The sprung nose wheel of a 24 kg unmanned aeroplane hangs on this leg, which slides in a steering tube and turns with it. Heights are in mm above the ground, wheel unloaded.

- The tube has an 8 mm bore, open at 161 and closed at 221. A slot 3.1 mm wide runs across it from left to right; whatever runs in it sits at 200 when extended.
- Stroke 15 mm. The leg must stop on the end of the bore.
- A coil spring, 15.5 outside and 10.5 inside, pushes between the tube's foot and the leg, and is 49 long when extended.
- The wheel fork is 4.76 thick with its top face at 109. Its hole is 10.2 round with flats 8.2 apart, which face left and right. It must not turn on the leg, and must come off from below with one screw.
- Worst load: 340 N upward, 35 mm behind the leg, with 100 N of drag at the ground.
- Outdoors, wet grass. 60 needed yearly.

Bending decides the material. With the leg fully in, the tube's foot is 146 mm above the ground, so the moment is 340 × 0.035 + 100 × 0.146 = 26.5 N m. An 8 mm rod has a section modulus of about 49 mm³, which gives 540 MPa. High-strength aluminium yields near 500, and annealed 42CrMo4 near 415, so I use 42CrMo4 quenched and tempered, which yields at 750 or more, turned and nickel-plated against rust.

The rod is 7.94 mm for a sliding fit and ends at 206, so it meets the end of the bore after 15 mm. A 3 mm cross hole at 200 takes a pin that runs in the slot, which both holds the leg in and makes it steer.

A collar 15.875 mm across and 3 mm thick seats the spring above and the fork below. Its width also stops the fork tipping: an M4 screw at 4 kN holds 4 × 7.9 = 32 N m there, against 23.

Below it, a 10 mm spigot with flats 8 mm apart keys the fork. It is 0.2 mm shorter than the fork is thick, so the screw clamps the fork and not the spigot.

The model, in build123d:

```python
"""Nose leg."""

from functools import cache
from build123d import *

LEG_D = 8
PIN_Z = 200
PIN_D = 3
FLATS = 8
FORK_TOP = 109
FORK_T = 4.76
LEG_COLLAR, LEG_COLLAR_D, KEY_D = 3, 15.875, 10
CUT, KEEP = Mode.SUBTRACT, Mode.INTERSECT


def steps(a, b, n=12):
    return [a + (b - a) * k / n for k in range(n + 1)]


def contour(*runs):
    """A closed wire through corners (points), splines (lists of points) and ready edges."""
    edges, ends = [], []
    for run in runs:
        if isinstance(run, list):
            run = Edge.make_spline([Vector(p) for p in run], parameters=steps(0, 1, len(run) - 1))
        start, end = (run @ 0, run @ 1) if isinstance(run, Edge) else (Vector(run), Vector(run))
        if ends and (start - ends[-1]).length > 1e-5:
            edges.append(Edge.make_line(ends[-1], start))
        if isinstance(run, Edge):
            edges.append(run)
        ends += [start, end]
    if (ends[0] - ends[-1]).length > 1e-5:
        edges.append(Edge.make_line(ends[-1], ends[0]))
    return Wire(edges)


def region(*runs):
    face = Face(contour(*runs))
    return face if face.normal_at().Z > 0 else -face


def rod(d, start, end, mode=Mode.ADD):
    way = Vector(end) - Vector(start)
    add(Solid.make_cylinder(d / 2, way.length, Plane(start, z_dir=way)), mode=mode)


def disc(d, z0, z1, at=(0, 0), mode=Mode.ADD):
    rod(d, (*at, z0), (*at, z1), mode)


def turned(face):
    """Revolves a half section drawn in radius and z."""
    revolve(Plane.XZ * face, Axis.Z)


def two_flats(play=0.0):
    """The section of the spigot that keys the fork."""
    with BuildSketch() as key:
        Circle((KEY_D + play) / 2)
        Rectangle(FLATS + play, 2 * KEY_D, mode=KEEP)
    return key.sketch.face()


FORK_KEY_L = FORK_T - 0.2
KEY_THREAD = 14
LEG_TOP = PIN_Z + 6


def leg_profile():
    r = LEG_D / 2 - 0.03
    return [(r - 0.6, LEG_TOP), (r, LEG_TOP - 0.6), (r, FORK_TOP + LEG_COLLAR), (LEG_COLLAR_D / 2, FORK_TOP + LEG_COLLAR)]


@cache
def make_nose_leg():
    foot = FORK_TOP - FORK_KEY_L
    with BuildPart() as leg:
        turned(region((0, LEG_TOP), *leg_profile(), (LEG_COLLAR_D / 2, FORK_TOP), (0, FORK_TOP)))
        extrude(Pos(0, 0, foot) * two_flats(), FORK_KEY_L)
        disc(4, foot, foot + KEY_THREAD - 3, mode=CUT)
        disc(3.3, foot, foot + KEY_THREAD, mode=CUT)
        rod(PIN_D, (-LEG_D, 0, PIN_Z), (LEG_D, 0, PIN_Z), CUT)
    return leg.part


result = make_nose_leg()
```
